Eight magnets sit in a ring on this piece, and three such rings, each turned 5° from the last, make up a servo motor's rotor. That is 18,000 pieces a year. The shaft under it is 24 mm, +0.035 to +0.048. The magnets are arcs of 38°, 3.45 mm thick and at most 25.5 mm long, glued on at an inner radius of 21.55 mm, and must be evenly spaced. Together they reach 50 mm across.

The piece passes a third of the motor's peak torque, 6.6 N m, to the shaft. It also closes the magnets' field from pole to pole, at roughly 1 T under each magnet. The rotor turns at up to 5,000 rpm and may reach 115 °C.

The field has to pass through it, so it must be iron, and the ribs that space the magnets run straight along the axis. That is a good shape for pressing from powder and sintering; only the bore is reamed afterwards.

The outside is 43 mm, which leaves 0.05 mm for glue under the magnets. Neighbouring magnets are 7° apart, about 2.6 mm, so eight ribs 2.4 mm wide place them with 0.1 mm of play a side. The ribs are only 0.8 mm high, enough to locate the arcs while the glue cures, and they give the press something to hold for setting the angle.

The wall is 9.5 mm. Half a magnet's field, from about 7 mm of arc, runs through it at some 0.75 T, far from saturation. At the loosest fit, 0.014 mm, the grip is about 28 MPa, or 60 N m at a friction of 0.1, so no keyway is needed. The length of 25.6 mm covers the longest magnet.

The model, in CadQuery:

```python
"""Rotor sleeve."""

import cadquery as cq

LEAD_IN = 0.5
POLES = 8
MAGNET_L = 25.4
MAGNET_T = 3.5
ROTOR_D = 50
SLEEVE_D, SLEEVE_BORE, SLEEVE_L = ROTOR_D - 2 * MAGNET_T, 24, MAGNET_L + 0.2  # one for each row, longer than the longest magnet
SLEEVE_RIB_W, SLEEVE_RIB_H = 2.4, 0.8  # between the magnets, with 0.1 of play a side


def half_section(*points):
    """The outline through (radius, z) points, to be revolved about z."""
    return cq.Workplane("XZ").polyline(points).close()


def sleeve_body():
    """The magnets' seats and the ribs that locate them."""
    rib = (
        cq.Workplane("XY")
        .rect(2 * SLEEVE_RIB_H, SLEEVE_RIB_W)
        .extrude(SLEEVE_L)
        .edges("|Z")
        .fillet(0.3)
        .val()
    )
    ribs = (
        cq.Workplane("XY")
        .polarArray(SLEEVE_D / 2, 180 / POLES, 360, POLES)
        .eachpoint(lambda loc: rib.moved(loc))
    )
    return cq.Workplane("XY").circle(SLEEVE_D / 2).extrude(SLEEVE_L).union(ribs)


bore = SLEEVE_BORE / 2
sleeve = sleeve_body().cut(
    half_section(
        (0, 0),
        (bore + LEAD_IN, 0),
        (bore, LEAD_IN),
        (bore, SLEEVE_L - LEAD_IN),
        (bore + LEAD_IN, SLEEVE_L),
        (0, SLEEVE_L),
    ).revolve(360, (0, 0), (0, 1))
)

result = sleeve
```
